- Holds a drone's folded arm beside the frame during carrying and transport.
- The arm is a 50 mm round tube. It swings in from outside about a pin 240 mm away.
- Datum: the point in the plane of the rail's flat side face level with the tube's axis. It lies beyond the rail's edge: on the line of the threads the rail covers only 35 to 98 mm from the datum, and seen square to the face its edges run at 15.5° to the tube. When stowed, the axis passes 79 mm out from the face and runs at 5° to it.
- The rail has two M5 threads, 48 and 82 mm from the datum, both on the same side of the tube.
- One person pushes the arm in and pulls it out by hand, with about 50 N and no loose parts.
- It must not scratch the carbon tube, and it sees sun, dust, spray and washing.
- 6,000 a year.

A snap-in jaw needs no loose parts, so the material has to flex on every use and stay kind to carbon. A hard grade of TPU does both, and at 6,000 a year injection moulding pays.

The jaw's bore is 50.3 mm with an 8 mm wall. Its throat closes to 44 mm, so it wraps two thirds of the tube and must spread 6 mm to let it pass. I estimate 50 N for that, to be tested. The mouth flares outward to guide the swinging tube in.

The tube crosses at 5°, so the bore opens at 6° toward both ends of its 24 mm width. It then bears on the tube rather than on one edge.

Two struts carry the jaw from a 4.4 mm plate on the rail. They spread toward the jaw, which braces its 79 mm reach better than a single arm. The plate's last 15 mm stand free past the rail's edge, and the strut farther from the screws is rooted there. That end gives as the tube goes in and out, so the 50 N must be tested with the clip screwed to a real rail. The two 5.5 mm screw holes are drilled in a jig.

The model, in build123d:

```python
"""Stow clip."""

from functools import cache
from math import radians, tan
from build123d import *

HINGE_OUT = 58
ARM_OPEN = 45
ARM_FOLD = 130
TUBE_D = 50
DRAFT = 1.5
CLEAR = {3: 3.4, 4: 4.5, 5: 5.5, 6: 6.6}  # clearance holes
CLIP_AT, CLIP_W, CLIP_BOLTS = 240, 24, (-48, -82)
CLIP_WALL, CLIP_THROAT = 8, 44  # the jaws close to the throat
SUB, BOTH = Mode.SUBTRACT, (1, -1)


def slope(angle):
    return tan(radians(angle))


def rod(start, end, d, end_d=None):
    """A cylinder, or a cone, between two points."""
    way = Vector(end) - Vector(start)
    base = Plane(start, z_dir=way)
    return Solid.make_cone(d / 2, end_d / 2, way.length, base) if end_d else Solid.make_cylinder(d / 2, way.length, base)


def rectangle(x0, x1, y0, y1, r=0):
    return [(x0, y0, r), (x1, y0, r), (x1, y1, r), (x0, y1, r)]


def outline(corners):
    """A face from corners (x, y) or (x, y, radius)."""
    if sum(a[0] * b[1] - a[1] * b[0] for a, b in zip(corners, [*corners[1:], corners[0]])) < 0:
        corners = corners[::-1]
    face = Face(Wire.make_polygon([c[:2] for c in corners]))
    for x, y, r in (c for c in corners if len(c) > 2 and c[2]):
        face = face.fillet_2d(r, [face.vertices().sort_by_distance((x, y, 0))[0]])
    return face


def prism(corners, z0, z1, draft=0, on=Plane.XY):
    """An outline drawn at z0 and extruded to z1, narrowing by the draft."""
    face, way = outline(corners), Vector(0, 0, abs(z1 - z0))
    solid = Solid.extrude_taper(face, way, draft) if draft else Solid.extrude(face, way)
    return on.location * Pos(0, 0, z0) * (solid if z1 > z0 else solid.mirror(Plane.XY))


def parted(corners, half, draft=DRAFT, on=Plane.XY):
    """An outline extruded both ways from a parting plane, with draft."""
    return prism(corners, 0, half, draft, on).fuse(prism(corners, 0, -half, draft, on))


CLIP_OUT = HINGE_OUT + CLIP_AT * slope(90 + ARM_OPEN - ARM_FOLD)
CLIP_PLATE = 4.4


def jaw_mouth(r, throat, flare):
    """What is cut from a ring of bore radius r about the origin: a throat toward +X that flares out for the tube."""
    tip = (r**2 - (throat / 2) ** 2) ** 0.5
    half = [(0, throat / 2 - 1), (tip, throat / 2), (tip + 2, throat / 2), (tip + 2 + flare, throat / 2 + flare), (2 * r, throat / 2 + flare)]
    return [*half, *((x, -y) for x, y in reversed(half))]


@cache
def clip_moulding():
    """The jaws wrap two thirds of the tube, and flare both ways for its slant."""
    r, x = TUBE_D / 2 + 0.15, CLIP_OUT
    with BuildPart() as clip:
        add(parted(rectangle(-1, CLIP_PLATE, CLIP_BOLTS[1] - 9, -20), CLIP_W / 2, 0.6, Plane.XZ))
        add(parted([(1, -25.5), (x - 22, 16), (x - 25, 18.5), (1, -19.5)], CLIP_W / 2, 1, Plane.XZ))
        add(parted([(1, -39), (x - 17, -26), (x - 18, -22), (1, -35)], CLIP_W / 2, 1, Plane.XZ))
        add([rod((x, 0, 0), (x, s * CLIP_W / 2, 0), 2 * (r + CLIP_WALL), 2 * (r + CLIP_WALL) - 0.5) for s in BOTH])
        add([rod((x, 0, 0), (x, s * CLIP_W / 2, 0), 2 * r, 2 * r + CLIP_W * slope(6)) for s in BOTH], mode=SUB)
        add(Pos(x, 0, 0) * parted(jaw_mouth(r, CLIP_THROAT, 12), CLIP_W / 2 + 1, -1, Plane.XZ), mode=SUB)
        split(bisect_by=Plane.YZ)
    return clip.part


with BuildPart() as clip:
    add(clip_moulding())
    add([rod((0, 0, z), (CLIP_PLATE, 0, z), CLEAR[5]) for z in CLIP_BOLTS], mode=SUB)

result = clip.part
```
